Each front wheel of a tracked pool cleaner turns on a plastic post of the hull, with a replaceable bearing between them. Heights count from the hull's bearing face.

- Post: 25.1 mm across at its root, narrowing to 24.4 mm, and 27.7 mm high. A groove runs 16 mm down its side from the end, and narrows on the way from 4.6 to 4 mm wide.
- Wheel hub: from 2.7 to 30.7 mm. Its bore is 31.3 mm, narrowing outward to 30.7 mm.
- A retaining disc lies at 31.1 mm. It has two opposite keys, 4 mm wide and 2.6 mm deep, between radii of 12.4 and 14.8 mm, square to the groove. It must be kept from turning.
- Need: two per machine, so 120,000 a year.
- Load: up to 370 N when a track jams; 28 rpm in both directions.
- Water and sand, no grease.

The post belongs to the hull and can't be replaced, so it mustn't wear. The bushing has to stand still on it and let the wheel turn outside. A lug 16 mm long, which narrows from 4 to 3.7 mm toward its tip, drops into the post's groove and locks it.

It is moulded in acetal, which runs well with water alone. The sleeve starts at 31 mm and tapers with the hub, so the play stays near 0.3 mm across. With a wall of about 3 mm it fills the space to the post. The worst load spreads to 370 / (31 x 28), or 0.4 MPa.

A flange 40 mm across and 2.4 mm thick lies between hull and hub, so the wheel never rubs on the hull. The sleeve ends at 31.1 mm, just past the hub, and so the disc can't pinch the wheel. Two slots in that end, 4.4 mm wide and 3 mm deep, take the disc's keys.

The part in FreeCAD (millimetres):

```python
"""Front bushing. z = 0 is the inner end of the wheel's hub, 2.7 above the hull's bearing face. The flange lies under it; the lug lies in the post's groove."""

import math
import FreeCAD as App
import Part
from FreeCAD import Vector

DRAFT = 0.6
SIDES = (1, -1)
TRACK_X = 167
HUB_LENGTH = 28
POST = 25
BUSHING = 31
BEARING_FACE = 164.3


def rectangle(x0, x1, y0, y1, z):
    return Part.makePolygon([Vector(x0, y0, z), Vector(x1, y0, z), Vector(x1, y1, z), Vector(x0, y1, z), Vector(x0, y0, z)])


def lean(length, draft=DRAFT):
    return abs(length) * math.tan(math.radians(draft))


def turned(*corners):
    """A body of revolution about z, through corners (r, z)."""
    points = [Vector(r, 0, z) for r, z in corners]
    face = Part.Face(Part.makePolygon(points + points[:1]))
    return face.revolve(Vector(0, 0, 0), Vector(0, 0, 1), 360)


under, top = BEARING_FACE - TRACK_X, HUB_LENGTH + 0.4
bushing = turned((POST / 2 + 0.7, under), (20, under), (20, -0.3), (BUSHING / 2, -0.3), (BUSHING / 2 - lean(top), top - 0.6), (BUSHING / 2 - 0.9, top),
                 (POST / 2 - 0.25, top), (POST / 2 + 0.1, under + 0.6))

inset = lean(16)
lug = Part.makeLoft([
    rectangle(-POST / 2 - 1, -POST / 2 + 2.2, -2, 2, top),
    rectangle(-POST / 2 - 1 + inset, -POST / 2 + 2.2 - inset, -2 + inset, 2 - inset, top - 16),
], True, True)
bushing = bushing.fuse(lug).removeSplitter()

for t in SIDES:
    bushing = bushing.cut(Part.makeBox(4.4, 7, 3.1, Vector(-2.2, min(t * 10, t * 17), top - 3)))

result = bushing.removeSplitter()
Part.show(result)
```
